Two uprights on a cart's lower shelf carry a metal frame that steadies bottles. Design the upright; 6,000 a year.

Heights are from the shelf's upper face.
- The shelf is MDF, 18.6 mm thick, with a 10 mm through hole, and bears about 10 MPa.
- From below comes an M4 screw with a 20 mm washer; its tip stands 6.5 mm above the shelf's underside.
- The frame's eye rests on top at 70 mm. It is 5 mm thick, with a 4.5 mm hole and a flat underside 10.7 mm across.
- An M4 cap screw clamps the eye and reaches 7 mm below it.
- The frame overhangs: a bottle set down on its rim bends each upright with 2.9 Nm, the same over its full height.
- Stay within 11 mm of the axis, clear of the nearest bottle. Near the top there is less room: beside the eye, the frame's ring hangs down to 67.7 mm, and at 70 mm it is 5.6 mm from the axis.
- Gold, in view, splashed with drinks.

The 2.9 Nm must get into soft board, so the pillar has a spigot, 9.7 mm thick and 18.4 mm long, in the hole. Slow epoxy fills the 0.15 mm round it, so that it bears over its whole length and no drink gets into the board. Its pressure is about 5.5 MPa. The spigot ends 0.2 mm above the underside: the washer first pinches the shelf, then bears on metal.

Brass C360 bar turns and taps well, and comes out gold with polish and clear lacquer. A foot 14 mm across sits on the shelf and narrows into a shaft of 6.6 mm. The top widens again to 10 mm, to give the eye a steady seat.

Both ends are tapped M4, 9 mm deep, with the drill going to 12 mm so that the tap has room. The weakest place is the shaft round the upper thread: 2,900 Nmm over a section modulus of 24 mm³ is about 120 MPa. Half-hard bar bears that, but with no large reserve, so the shaft shouldn't get thinner.

The model, in OpenSCAD:

```openscad
/* Pillar. */

$fn = 96;

BOARD = 18;  // MDF, sold with a balancing foil on its underside
VENEER = 0.6;  // dyed face veneer, pressed onto the blank before it is routed
PANEL = BOARD + VENEER;
PILLAR_HOLE = 10;
SPIGOT_PLAY = 0.3;
SPIGOT_L = PANEL - 0.2;  // a washer pinches the shelf by the rest, and then bears on the spigot
PILLAR_H = 70;
PILLAR_SPIGOT_R = (PILLAR_HOLE - SPIGOT_PLAY) / 2;
PILLAR_FLANGE_R = 7;
PILLAR_WAIST_R = 3.3;
PILLAR_HEAD_R = 5;
PILLAR_CURVE = 2;
PILLAR_TAP = [4, 9, 3.3, 12];  // M4 in both ends
eps = 0.01;

// Where a line from point touches a circle, as an angle; side 1 is counterclockwise of the point, -1 clockwise.
function tangent_angle(point, centre, radius, side) =
    atan2(point[1] - centre[1], point[0] - centre[0]) + side * acos(radius / norm(point - centre));

function arc(centre, radius, start, end, steps = 24) = [
    for (i = [0:steps])
        let (angle = start + (end - start) * i / steps)
        centre + radius * [cos(angle), sin(angle)]
];

// The room of a blind tapped hole, from z = 0 upward, with the point of a 118 degree drill.
module tapped(tap) {
    d = tap[0];
    thread = tap[1];
    core = tap[2];
    depth = tap[3];
    rotate_extrude()
        polygon([
            [0, -eps],
            [d / 2, -eps],
            [d / 2, thread],
            [core / 2, thread],
            [core / 2, depth],
            [0, depth + core / 2 / tan(59)],
        ]);
}

flange = [PILLAR_FLANGE_R, 1];
head = [PILLAR_HEAD_R, PILLAR_H - 1.5];
curve_x = PILLAR_WAIST_R + PILLAR_CURVE;
curve_start = tangent_angle(flange, [curve_x, 4], PILLAR_CURVE, -1);
curve_end = tangent_angle(head, [curve_x, PILLAR_H - 4], PILLAR_CURVE, 1);

module body() {
    rotate_extrude()
        polygon(concat(
            [
                [0, -SPIGOT_L],
                [PILLAR_SPIGOT_R - 0.5, -SPIGOT_L],
                [PILLAR_SPIGOT_R, 0.5 - SPIGOT_L],
                [PILLAR_SPIGOT_R, 0],
                [PILLAR_FLANGE_R, 0],
                flange,
            ],
            arc([curve_x, 4], PILLAR_CURVE, curve_start, -180),
            arc([curve_x, PILLAR_H - 4], PILLAR_CURVE, 180, curve_end),
            [
                head,
                [PILLAR_HEAD_R, PILLAR_H],
                [0, PILLAR_H],
            ]
        ));
}

difference() {
    body();
    translate([0, 0, -SPIGOT_L])
        tapped(PILLAR_TAP);
    translate([0, 0, PILLAR_H])
        rotate([180, 0, 0])
            tapped(PILLAR_TAP);
}
```
